Needed: the lower bar of a passive knee-angle linkage, worn on the outer side of the left leg. It turns a sensor hub as the shin moves.

From the knee axis downward:

- **Hub:** 10 mm pilot and six M3 screws on a 22 mm circle.
- **Stops:** two 6 mm pins at 21 mm radius on the thigh bar, 19.5° beyond the bar's upward direction at 0° and at 120° of bend.
- **Shin:** from about 32 mm down, the bar has to lean 14° toward the leg to follow the calf.

Along that leaning part, from the lower end of the bend, about 37 mm below the knee axis: two M4 screws for the shin cuff at 48 and 102 mm, 12 mm off the middle line toward the back of the leg; an M4 cable clip at 116 mm; a sensor box 30 × 46 mm centred at 200 mm, on two M3 screws 36 mm apart.

People lift it by its lower end, with 30 N sideways. Three a year.

One strip of 5 mm 6061-T6 carries all of this: laser-cut flat, then bent once. The 14° bend has a 20 mm inside radius, four times the thickness, so that the hardened sheet doesn't crack.

The strip is 20 mm wide. At the hub, 30 N × 265 mm is 8 N m, which gives 95 MPa against a yield of about 275.

The head is a 16 mm radius round the hub's screws. Above it a finger 8 mm wide reaches 24 mm from the axis and runs between the two pins. With 4 mm of finger and 3 mm of pin at 21 mm radius, it meets them exactly 19.5° away.

The cuff's screws lie off the middle line, so a lug widens the bar to 30 mm there. The leaning part is 228 mm long and ends just below the sensor box. A row of four 5.5 mm holes at 10 mm pitch starts 130 mm down.

The part in FreeCAD (millimetres):

```python
"""Left shin bar. The knee axis is the z axis and points away from the leg; y runs up, x to the back.
The hub lies on the face at z = 12. Holes of 3 and 4 mm stand for M3 and M4 threads."""

import math
import FreeCAD as App
import Part
from FreeCAD import Vector

CLEAR = {2: 2.4, 2.5: 2.9, 3: 3.4, 4: 4.5, 5: 5.5}
POD_SCREWS = [(0, -18), (0, 18)]
SLIDE_PITCH = 10
LEFT_HUB_Z = (12, 17.5)
LEFT_HUB_PCD = 22
LEFT_PILOT_D = 10
LEFT_STOP_R = 21
FINGER_W = 8
SHIN_BAR_T, SHIN_BAR_W, SHIN_BAR_HEAD, SHIN_BAR_BEND_Y, SHIN_BAR_CRANK, SHIN_BAR_BEND_R, SHIN_BAR_L = 5, 20, 16, -32, 14, 20, 228
SHIN_BAR_ROW = [(0, -130 - SLIDE_PITCH * k) for k in range(4)]
TAN_STRAP_Y = (-48, -102)
LEFT_POD_Y, LEFT_CUFF_SCREWS, LEFT_CLIP = -200, [(12, y) for y in TAN_STRAP_Y], [(0, -116)]
AXIS = [(0, 0)]


def polar(radius, angle):
    return radius * math.cos(math.radians(angle)), radius * math.sin(math.radians(angle))


def circle_of(pcd, count, first=0):
    return [polar(pcd / 2, first + 360 * k / count) for k in range(count)]


def round_corners(solid, points, radius):
    """Fillets the upright edges that stand at the points."""
    edges = [e for e in solid.Edges
             if any(math.hypot(e.CenterOfMass.x - x, e.CenterOfMass.y - y) < 1e-4 for x, y in points)]
    return solid.makeFillet(radius, edges)


def rounds(points, d, z, on=App.Placement()):
    """Cylinders for holes between two levels."""
    return [Part.makeCylinder(d / 2, z[1] - z[0], Vector(x, y, z[0])).transformed(on.toMatrix()) for x, y in points]


LEFT_HUB_SCREWS = circle_of(LEFT_HUB_PCD, 6)
SHIN_BAR_Z = (LEFT_HUB_Z[0] - SHIN_BAR_T, LEFT_HUB_Z[0])
BEND_CENTRE = Vector(0, SHIN_BAR_BEND_Y, SHIN_BAR_Z[0] - SHIN_BAR_BEND_R)
SHIN_BAR_LOWER = (App.Placement(BEND_CENTRE, App.Rotation(Vector(1, 0, 0), SHIN_BAR_CRANK))
                  * App.Placement(Vector(0, 0, SHIN_BAR_BEND_R), App.Rotation()))  # inner face below the crank


def shin_bar_head():
    side, finger, top, z = SHIN_BAR_W / 2, FINGER_W / 2, LEFT_STOP_R + 3, SHIN_BAR_Z[0]
    neck = Part.makeBox(SHIN_BAR_W, -SHIN_BAR_BEND_Y, SHIN_BAR_T, Vector(-side, SHIN_BAR_BEND_Y, z))
    stop = Part.makeBox(FINGER_W, top, SHIN_BAR_T, Vector(-finger, 0, z))
    stop = round_corners(stop, [(-finger, top), (finger, top)], 2)
    disc = Part.makeCylinder(SHIN_BAR_HEAD, SHIN_BAR_T, Vector(0, 0, z))
    return disc.multiFuse([neck, stop]).removeSplitter()


def shin_bar_crank():
    """The end of the neck, swept round the bend."""
    side, y, (low, high) = SHIN_BAR_W / 2, SHIN_BAR_BEND_Y, SHIN_BAR_Z
    end = Part.Face(Part.makePolygon([Vector(-side, y, low), Vector(side, y, low), Vector(side, y, high),
                                      Vector(-side, y, high), Vector(-side, y, low)]))
    return end.revolve(BEND_CENTRE, Vector(1, 0, 0), SHIN_BAR_CRANK)


def shin_bar_foot():
    """Below the crank, with the lug that carries the cuff."""
    side, ((x, high), (_, low)) = SHIN_BAR_W / 2, LEFT_CUFF_SCREWS
    end = [(-side, -SHIN_BAR_L), (side, -SHIN_BAR_L)]
    lug = [(side, low - 16), (x + 8, low - 6), (x + 8, high + 6), (side, high + 16)]
    outline = [(-side, 0)] + end + lug + [(side, 0), (-side, 0)]
    foot = Part.Face(Part.makePolygon([Vector(px, py, 0) for px, py in outline])).extrude(Vector(0, 0, SHIN_BAR_T))
    foot = round_corners(foot, end + [lug[0], lug[3]], 6)
    foot = round_corners(foot, lug[1:3], 8)
    return foot.transformed(SHIN_BAR_LOWER.toMatrix())


lower = (0, SHIN_BAR_T)
bar = shin_bar_head().multiFuse([shin_bar_crank(), shin_bar_foot()]).removeSplitter()

holes = rounds(AXIS, LEFT_PILOT_D, SHIN_BAR_Z)
holes += rounds(LEFT_HUB_SCREWS, CLEAR[3], SHIN_BAR_Z)
holes += rounds(SHIN_BAR_ROW, CLEAR[5], lower, on=SHIN_BAR_LOWER)
holes += rounds(LEFT_CLIP + LEFT_CUFF_SCREWS, 4, lower, on=SHIN_BAR_LOWER)
holes += rounds([(x, y + LEFT_POD_Y) for x, y in POD_SCREWS], 3, lower, on=SHIN_BAR_LOWER)

result = bar.cut(holes)
Part.show(result)
```
